- One end of the rocking lever in a busway switch box. It locks the door, works a slide and meets a safety strut.
- Datum: the lever's axis; 0° is rearward, 90° up, with the switch on. Off is 40° further.
- Its outer face runs 3.25 mm inside the side wall.
- Hub: 26 mm tenon with flats 16 mm apart, lying along 79°.
- Crossbar: 12 mm, at 50 mm and 70°.
- Slide pin: 8 mm tenon, at 60 mm and -40°.
- Strut: once the lever is off, it blocks a nose of 8 mm radius, at 55 mm and 228°, with 420 N.
- Door hook: its barb pulls forward with 239 N, 38 mm in front of the axis and 19 mm below. It lies 21 to 28 mm inside the wall, where its neck begins. Hold it for about 36 of the 40°.
- Dry indoors; 3,000 yearly.

All five neighbours can be met from one 3 mm plate of S355, laser-cut and bent once, then zinc plated after welding to the crossbar. Arms run out from a 42 mm disc round the hub's seat.

The door's guard is a 34 mm wide flange, turned 20 mm inward at 44 mm radius. It overlaps the barb by 5.25 mm and stays 1.75 mm from the hook's neck. The pull acts 18.9 mm from the plate's mid-plane: 239 × 18.9/51 mm³ = 89 MPa. With the switch on, it also turns the lever further that way, so pulling the door cannot free the hook.

The nose for the strut ends a 16 mm wide arm. Where this leaves the disc, 420 N × 35.6 mm/128 mm³ gives 117 MPa at most, against a yield of 355 MPa.

The arms for the crossbar and slide pin are 24 and 22 mm wide, which leaves about 6 and 7 mm of steel round their holes.

CAD program (CadQuery, mm):

```python
"""Latch plate. Its guard holds the door's hook until the last 4 degrees before off; a lobe meets the pawl, a pin works the slide."""

from math import cos, radians, sin
import cadquery as cq


def polar(radius, angle, centre=(0, 0)):
    return centre[0] + radius * cos(radians(angle)), centre[1] + radius * sin(radians(angle))


LEVER = 3
DRIVE_TENON_HOLE = 8.1
HUB_TENON = 26
HUB_FLATS = 16
POINTER_ON = 79
BAIL_SWING = 40
CROSSBAR_D, CROSSBAR_R, CROSSBAR_ON = 12, 50, 90 - BAIL_SWING / 2
LATCH_R = 55
LATCH_ON = 228
LOBE = 8
LIFT_R = 60
GUARD_R, GUARD_W, GUARD_H, GUARD_ON = 44, 34, 20, 190


def bar(length, angle, width):
    """An arm with round ends, from the hub's centre out to length."""
    return (
        cq.Workplane("XY")
        .center(*polar(length / 2, angle))
        .slot2D(length + width, width, angle)
        .extrude(LEVER)
    )


def hub_seat(angle):
    flats = (
        cq.Workplane("XY")
        .rect(2 * HUB_TENON, HUB_FLATS + 0.15)
        .extrude(LEVER)
        .rotate((0, 0, 0), (0, 0, 1), angle)
    )
    return cq.Workplane("XY").circle((HUB_TENON + 0.2) / 2).extrude(LEVER).intersect(flats)


crossbar, lifter = polar(CROSSBAR_R, CROSSBAR_ON), polar(LIFT_R, -BAIL_SWING)

plate = (
    cq.Workplane("XY")
    .circle(21)
    .extrude(LEVER)
    .union(bar(CROSSBAR_R, CROSSBAR_ON, 24))
    .union(bar(LATCH_R, LATCH_ON, 2 * LOBE))
    .union(bar(LIFT_R, -BAIL_SWING, 22))
)
plate = plate.pushPoints([lifter]).circle(DRIVE_TENON_HOLE / 2).cutThruAll()
plate = plate.pushPoints([crossbar]).circle((CROSSBAR_D + 0.2) / 2).cutThruAll()

# the guard is a bent strip; the inside radius is one thickness
guard = (
    cq.Workplane("XZ")
    .moveTo(0, 0)
    .lineTo(0, LEVER)
    .lineTo(GUARD_R - LEVER, LEVER)
    .tangentArcPoint((GUARD_R + LEVER, -LEVER), relative=False)
    .lineTo(GUARD_R + LEVER, -GUARD_H)
    .lineTo(GUARD_R, -GUARD_H)
    .lineTo(GUARD_R, -LEVER)
    .tangentArcPoint((GUARD_R - LEVER, 0), relative=False)
    .close()
    .extrude(GUARD_W / 2, both=True)
    .rotate((0, 0, 0), (0, 0, 1), GUARD_ON)
)

result = plate.union(guard).cut(hub_seat(POINTER_ON))
```
